This button stops a vacuum's dust bin at the end of its runner and, when pressed, lets it come off for washing. From its pivot axis, 57.6 mm from the bin's axis, with "up" toward the bin's door: two fixed forks, 4.1 mm apart and 8.1 mm over all, offer seats 3.2 mm wide; two clasps 12 to 15 mm up, 9.1 mm apart but with only 6.8 mm between their lips, hold it down at 4.1 mm above the axis; a 5 mm coil spring pushes outward 18 mm up; and a clip below takes a tail up to 5.4 mm long. The runner's peg passes just over rails that stand 5.4 mm above the axis, and strikes downward with up to 40 N; the button may rock 12 degrees, and 100,000 are made a year.

The tooth must stand in the peg's way and vanish at a press. Its top is 7.5 mm above the axis, 2.1 mm over the rails, and its striking face is 11.2 mm up. Rocking 12 degrees drops the top to about 5.3 mm, just under the rails.

The peg hits about 6.4 mm above the axis, which turns the button outward, into the clasps and not away from the peg. They take about 40 × 6.4 / 13.5 = 19 N at most, since the face slopes a little. The forks take the 40 N itself on 3 mm trunnions.

The finger plate is 8.6 mm wide, 21.8 mm long and dished, so a finger finds it. A pocket in its back seats the spring, and another cores out the tooth. A 5.2 mm tail snaps under the clip and keeps the trunnions seated. I mould it in acetal, which turns freely in the forks without grease, in a two-plate tool parted through the trunnions.

The part in CadQuery (millimetres):

```python
"""Release button. The origin is midway along the pivot axis; +Y is up, toward the bin's door, and +Z is outward from the bin."""

import math

import cadquery as cq

DRAFT = 0.5
RIB = 1.5
RAIL_Y = 63
BUTTON_Y = 57.6
BUTTON_W, BUTTON_L, BUTTON_H, KNEE, RISE, TOOTH, TOOTH_H = 8.6, 25.5, (2.1, 4.1), 15.2, 1.6, (3.7, 11.2), 7.5
TAIL_W, TAIL_L, TAIL_H, TRUNNION_D, TRUNNION_L = 3.6, 5.2, 2, 3, 9
CUP_AT = 18
CUP_D = (5.4, 7.4)
CUP_Y = 54.1
BUTTON_SPRING = dict(wire=0.4, outer=5, active_coils=3.5, free_length=7.8, fitted_length=6.8)
SEAT_H = CUP_Y + BUTTON_SPRING["fitted_length"] - BUTTON_Y

(back, face), (toe, crest) = BUTTON_H, TOOTH

# Dished finger plate, and the ramped tooth that stands above rails and clasps to meet the runner's stop peg
plate = (
    cq.Workplane("YZ")
    .polyline([(toe, 0), (crest, back), (KNEE, back), (BUTTON_L, back + RISE), (BUTTON_L, RAIL_Y - BUTTON_Y),
               (KNEE + 2, face), (crest, face), (crest - 0.8, TOOTH_H), (crest - 1.4, TOOTH_H),
               (toe + 1, TAIL_H), (toe, TAIL_H)])
    .close()
    .extrude(BUTTON_W, both=True)
    .edges(cq.selectors.NearestToPointSelector((0, KNEE + 2, face)))
    .fillet(25)
    .edges(cq.selectors.NearestToPointSelector((0, crest, face)))
    .fillet(0.4)
)
plan = (
    cq.Sketch()
    .push([(0, BUTTON_L / 2)])
    .rect(BUTTON_W, BUTTON_L)
    .reset()
    .vertices(">Y")
    .fillet(2.2)
)
button = plate.intersect(cq.Workplane("XY").placeSketch(plan).extrude(TOOTH_H, taper=DRAFT))

# Tail and trunnions
tail = (
    cq.Workplane("YZ")
    .polyline([(-TAIL_L, 0), (0, -1.2), (toe, 0), (toe, TAIL_H), (-TAIL_L, TAIL_H)])
    .close()
    .extrude(TAIL_W / 2, both=True)
    .edges(cq.selectors.NearestToPointSelector((0, -TAIL_L, 0)))
    .fillet(0.5)
)
trunnions = cq.Workplane("YZ").circle(TRUNNION_D / 2).extrude(TRUNNION_L / 2, both=True)
button = button.union(tail).union(trunnions)

# Spring cup, and the pocket under the tooth, which widens by the draft towards its mouth
cup = cq.Workplane("XY").center(0, CUP_AT).circle(CUP_D[0] / 2).extrude(SEAT_H)
flare = 2 * SEAT_H * math.tan(math.radians(DRAFT))
pocket = (
    cq.Workplane("XY")
    .center(0, (crest - 3.7 + crest - RIB) / 2)
    .rect(BUTTON_W - 2 * RIB + flare, 3.7 - RIB + flare)
    .extrude(SEAT_H, taper=DRAFT)
)
result = button.cut(cup).cut(pocket)
```
